A robot's flipper belt runs on a wheel split into two halves, one on each side of the flipper's plate, and this is one half. Depths count from its outer face along the axis: the belt's edge lies at 4 mm, its ribs, 3 mm high, run on a radius of 76 mm and stand 13.3 mm apart there (14.1 mm along the belt's cord, 4.85 mm further out), and it must not wander outward; an aluminium sleeve, 39.6 mm across with a 38.8 mm waist from 9 to 13 mm, fills the first 19 mm and seats the bearings; a 45 mm hub stands in from the plate's side as far as 21.5 mm, and the half must end by 25 mm. Six 4 mm dowels on a 46.5 mm circle reach 9.25 mm into the driven halves with up to 14.5 N m, in mud and on stairs; four halves a robot make 1,000 a year.

A thousand a year pay for a mould, and PA6 stands the knocks. The nylon is moulded round the sleeve, shrinks onto it and locks in its waist, so the bearings sit in metal.

A flange of 83 mm radius keeps the belt from wandering outward. The rim carries 18 teeth, 2.5 mm high, which enter every second gap between the belt's ribs. Rim, inner ring and the 18 curved spokes are all about 2 mm thick, so that they cool alike, and the walls have 0.6 degrees of draft from the outer face.

Shrinkage scatters the dowels' circle. Their holes are therefore slots, 4.7 mm along the radius but only 4.3 mm across it, and the torque still finds little play. Pockets between them keep the hub's walls thin. Past the sleeve a 47 mm recess clears the plate's hub.

CAD program (CadQuery, mm):

```python
"""Flipper wheel. Half a flipper wheel; the outside of its flange lies on z = 0."""

import math
import cadquery as cq

AXLE_Z = 89
CLEAT_H = 7
BELT_T = 3
RIB_H = 3
WHEEL_R = AXLE_Z - CLEAT_H - BELT_T - RIB_H
WHEEL_HUB_R = 27
WHEEL_RING_R = 60
SPOKES = 18
SPOKE_ROOT = 1
TOOTH_H = 2.5
DOWEL_PCD = 46.5
DOWEL_D = 4
DOWELS = 6
DOWEL_SLOT = (DOWEL_D + 0.7, DOWEL_D + 0.28)  # along a wheel's radius and across it, at the mouth
DRAFT = 0.6
SLEEVE_D, SLEEVE_LIP_T = 39.6, 1.5  # the wheels' moulded-in hubs
HALF_WHEEL_W = 24.5
HALF_WHEEL_LIP = 7
WHEEL_FLANGE_R = 83


def polar(radius, angle, centre=(0, 0)):
    return centre[0] + radius * math.cos(math.radians(angle)), centre[1] + radius * math.sin(math.radians(angle))


def turned(*profile):
    """Revolves a profile of (diameter, z)."""
    return cq.Workplane("XZ").polyline([(d / 2, z) for d, z in profile]).close().revolve(360, (0, 0, 0), (0, 1, 0))


def around(tool, count):
    """Copies of a solid, evenly spaced around the axle."""
    return cq.Workplane("XY").polarArray(0, 0, 360, count).eachpoint(lambda place: tool.val().moved(place))


def lean(height):
    return height * math.tan(math.radians(DRAFT))


def spoke_angle(radius, offset):
    """Where a line beside the middle of a spiral spoke crosses a radius."""
    points = polar(WHEEL_HUB_R - 2, -2.5), polar(43, 4.5), polar(WHEEL_RING_R + 2, -15)
    arc = cq.Edge.makeThreePointArc(*[cq.Vector(*p) for p in points])
    centre, reach = arc.arcCenter(), arc.radius() + offset
    away = centre.Length
    swing = math.acos((radius**2 + away**2 - reach**2) / (2 * radius * away))
    return math.degrees(math.atan2(centre.y, centre.x) + swing)


def spoke_window(width):
    """The opening between two spokes, widest at z = -width."""
    slope = lean(width)
    half = (2.2 - 2 * slope) / 2
    radii = (WHEEL_HUB_R - slope, 43, WHEEL_RING_R + slope)
    low = [spoke_angle(r, half) for r in radii]
    high = [spoke_angle(r, -half) + 360 / SPOKES for r in radii]
    hub, middle, ring = radii
    window = (
        cq.Sketch()
        .arc(polar(hub, low[0]), polar(middle, low[1]), polar(ring, low[2]))
        .arc(polar(ring, low[2]), polar(ring, (low[2] + high[2]) / 2), polar(ring, high[2]))
        .arc(polar(ring, high[2]), polar(middle, high[1]), polar(hub, high[0]))
        .arc(polar(hub, high[0]), polar(hub, (low[0] + high[0]) / 2), polar(hub, low[0]))
        .assemble()
        .vertices()
        .fillet(SPOKE_ROOT)
    )
    return cq.Workplane("XY", origin=(0, 0, -width)).placeSketch(window).extrude(width, taper=DRAFT)


def wheel_half(width):
    """Hub, spiral spokes, ribbed double rim and teeth, drafted from z = 0 down."""
    slope = lean(width)
    disc = turned((0, 0), (2 * (WHEEL_RING_R + 2.2), 0), (2 * (WHEEL_RING_R + 2.2 - slope), -width), (0, -width))
    flange = turned((2 * WHEEL_RING_R + 2, 0), (2 * WHEEL_FLANGE_R, 0), (2 * WHEEL_FLANGE_R - 0.4, -2.4), (2 * WHEEL_RING_R + 2, -2.4))
    rim = turned((2 * (WHEEL_R - 2.2), 0), (2 * WHEEL_R, 0), (2 * (WHEEL_R - slope), -width), (2 * (WHEEL_R - 2.2 + slope), -width))
    start, stop = WHEEL_RING_R + 1, WHEEL_R + TOOTH_H
    tooth = (
        cq.Workplane("XY")
        .center((start + stop) / 2, 0)
        .rect(stop - start, 2.4)
        .workplane(offset=-width)
        .rect(stop - start - 2 * slope, 2.4 - 2 * slope)
        .loft()
    )
    return disc.union(flange).union(rim).union(around(tooth, SPOKES)).cut(around(spoke_window(width), SPOKES))


def dowel_slot(depth):
    """Radial slot for a dowel, which takes up the scatter of the shrinkage"""
    return cq.Workplane("XY").center(DOWEL_PCD / 2, 0).slot2D(*DOWEL_SLOT).extrude(-depth, taper=DRAFT)


def hub_pocket(depth):
    """Pocket between the dowels that keeps the hub's walls thin"""
    middle, half = DOWEL_PCD / 2, 3.6 / 2
    a, b = 15.5, 360 / DOWELS - 15.5
    return (
        cq.Workplane("XY")
        .moveTo(*polar(middle + half, a))
        .threePointArc(polar(middle + half, (a + b) / 2), polar(middle + half, b))
        .threePointArc(polar(half, b + 90, polar(middle, b)), polar(middle - half, b))
        .threePointArc(polar(middle - half, (a + b) / 2), polar(middle - half, a))
        .threePointArc(polar(half, a - 90, polar(middle, a)), polar(middle + half, a))
        .close()
        .extrude(-depth, taper=DRAFT)
    )


def circlip_groove(diameter, floor, start, width):
    return (diameter, start), (floor, start), (floor, start + width), (diameter, start + width)


w, end = HALF_WHEEL_W, HALF_WHEEL_LIP - HALF_WHEEL_W - SLEEVE_LIP_T
# the seat of the moulded-in sleeve, with a rib that fills the sleeve's groove
bore = turned((0, 0), (SLEEVE_D, 0), *circlip_groove(SLEEVE_D, SLEEVE_D - 0.8, -9, -4), (SLEEVE_D, end), (47, end), (47.4, -w), (0, -w))

result = (
    wheel_half(w)
    .cut(bore)
    .cut(around(dowel_slot(-end - 2), DOWELS))
    .cut(around(hub_pocket(-end - 2), DOWELS))
)
```
